- Two of these hold a pump's motor shelf above the end plate of its slide.
- Datum: the end plate's top face and the lead screw's axis.
- Pillar axes: 23.6 mm behind the screw's axis and 23.6 mm to either side. An M5 screw runs down through each, from the shelf into the plate.
- Between plate and shelf sits a shaft coupling, 14 mm across and 30 mm long. It needs at least 3 mm free at both ends, and a key must reach its set screws from the sides.
- Load: a 0.26 kg motor with 0.4 N m of torque about the screw's axis.
- Both must be equally long, or the motor leans.
- 40 a year.

Each pillar is a plain turned tube with an M5 screw through it, so the screw clamps the stack and the tube only keeps the distance.

The coupling and its gaps need 36 mm. I make the pillar 40 mm, which leaves room to shift the coupling while it is fitted.

The motor's torque pushes one pillar forward and the other back, and they stand 47.1 mm apart: 0.4 N m / 0.0471 m = 8.5 N on each. Over 40 mm that bends a 10 mm tube with a 5.1 mm bore at under 4 MPa. Aluminium 6061 is ample. The pillars stand behind the coupling, so a key reaches its set screws from both sides.

The close bore centres the tube on its screw. What counts is the length, so both ends are faced square and the two pillars of a pump are cut to the same setting. The outer edges are broken by 0.3 mm so that no burr lifts an end. A burr at a sharp mouth of the bore would lift it just the same, so both mouths have a 0.3 mm chamfer too.

The model, in OpenSCAD:

```openscad
// Motor pillar. z = 0 stands on the end plate's top face; Z is the pillar's own axis, not the lead screw's.

$fn = 96;

lead = 0.3;  // chamfer of the outer edges and of the bore's mouths
pillar_d = 10;
pillar_l = 40;
spacer_bore = 5.1;

// The outside of a round piece with its edges broken.
function barrel(d, length, lead = lead) = [
    [d / 2 - lead, 0],
    [d / 2, lead],
    [d / 2, length - lead],
    [d / 2 - lead, length]
];

function tube(d, bore, length, lead = lead) = concat(
    [[bore / 2, lead], [bore / 2 + lead, 0]],
    barrel(d, length, lead),
    [[bore / 2 + lead, length], [bore / 2, length - lead]]
);

rotate_extrude()
    polygon(tube(pillar_d, spacer_bore, pillar_l));
```
